- Leads a 5 mm wire rope round the elbow of a lifting arm. Two rollers stand side by side on upright axes 111 mm apart, with the rope between them; it bends round one or the other, by up to 137°.
- The rope must not leave its groove when it goes slack, and should bend round at least 20 times its own diameter.
- Runs on one sealed 6204 ball bearing (20 × 47 × 14 mm), centred on the rope's plane. The bearing must be replaceable.
- The bearing's post is 34 mm across below it. The plate that carries both posts lies 12 mm under the rope's plane.
- Load: 3.7 kN at full fold, 10 kN with a snagged hook.
- Indoors, unpainted but protected from rust. 400 a year.

Twenty rope diameters give a pitch diameter of 100 mm. To hold a slack rope I let the two rims close round it. At 110 mm outside they pass each other with a 1 mm gap, which a 5 mm rope can't get through.

The groove has a 2.7 mm radius, slightly more than the rope's, so the rope is supported without being pinched. Its sides open at 45° in all, to let the rope in at a slant.

The roller is 22 mm wide, which leaves 1 mm over the carrying plate. The bearing rests on a lip on one side and is held by a circlip on the other, so it can be replaced. The lip's bore is 41 mm, clear of the 34 mm post.

C45 resists the wear of a steel wire rope; it is turned from a sawn slice and zinc-plated.

The model, in FreeCAD:

```python
"""Guide roller."""

import math
import FreeCAD as App
import Part
from FreeCAD import Vector


def tan(degrees):
    return math.tan(math.radians(degrees))


ROPE_D = 5
PULLEY_PRESS = 0.01
ROLLER_PITCH_D = 100
ROLLER_D = 110
PULLEY_W, PULLEY_LIP, ROPE_GROOVE, GROOVE_OPENING = 22, 41, 5.4, 45
PULLEY_BEARING = (20, 47, 14)  # 6204
CIRCLIP_GROOVE = (49.5, 1.85)
AXIS = (Vector(0, 0, 0), Vector(0, 0, 1))


def section(*corners):
    """The half section of a turned piece through (diameter, z), or (diameter, z, chamfer)."""
    points, drawn = [Vector(c[0] / 2, 0, c[1]) for c in corners], []
    for k, (corner, point) in enumerate(zip(corners, points)):
        beside = (points[k - 1], points[(k + 1) % len(points)])
        drawn += [point + (other - point).normalize() * corner[2] for other in beside] if len(corner) == 3 else [point]
    return Part.Face(Part.makePolygon(drawn + [drawn[0]]))


outside = ROLLER_D
pitch_d = ROLLER_PITCH_D

seat, half, side = PULLEY_BEARING[1] - PULLEY_PRESS, PULLEY_BEARING[2] / 2, PULLEY_W / 2
groove, wide = CIRCLIP_GROOVE
wheel = section((PULLEY_LIP, -side, 0.5), (outside, -side, 1.5), (outside, side, 1.5), (seat, side, 0.5), (seat, half + wide), (groove, half + wide), (groove, half),
                (seat, half), (seat, -half), (PULLEY_LIP, -half)).revolve(*AXIS, 360)

# The rope groove: a round bottom with straight flanks tangent to it
radius, slope = ROPE_GROOVE / 2, math.radians(GROOVE_OPENING / 2)
centre = (pitch_d - ROPE_D + ROPE_GROOVE) / 2
apex, flare = centre - radius / math.sin(slope), 20 * tan(GROOVE_OPENING / 2)
low = Vector(centre - radius * math.sin(slope), 0, -radius * math.cos(slope))
high = Vector(low.x, 0, -low.z)
bottom = Part.Arc(low, Vector(centre - radius, 0, 0), high).toShape()
flanks = Part.makePolygon([high, Vector(apex + 20, 0, flare), Vector(apex + 20, 0, -flare), low])
rope = Part.Face(Part.Wire([bottom] + flanks.Edges)).revolve(*AXIS, 360)

result = wheel.cut(rope)
Part.show(result)
```
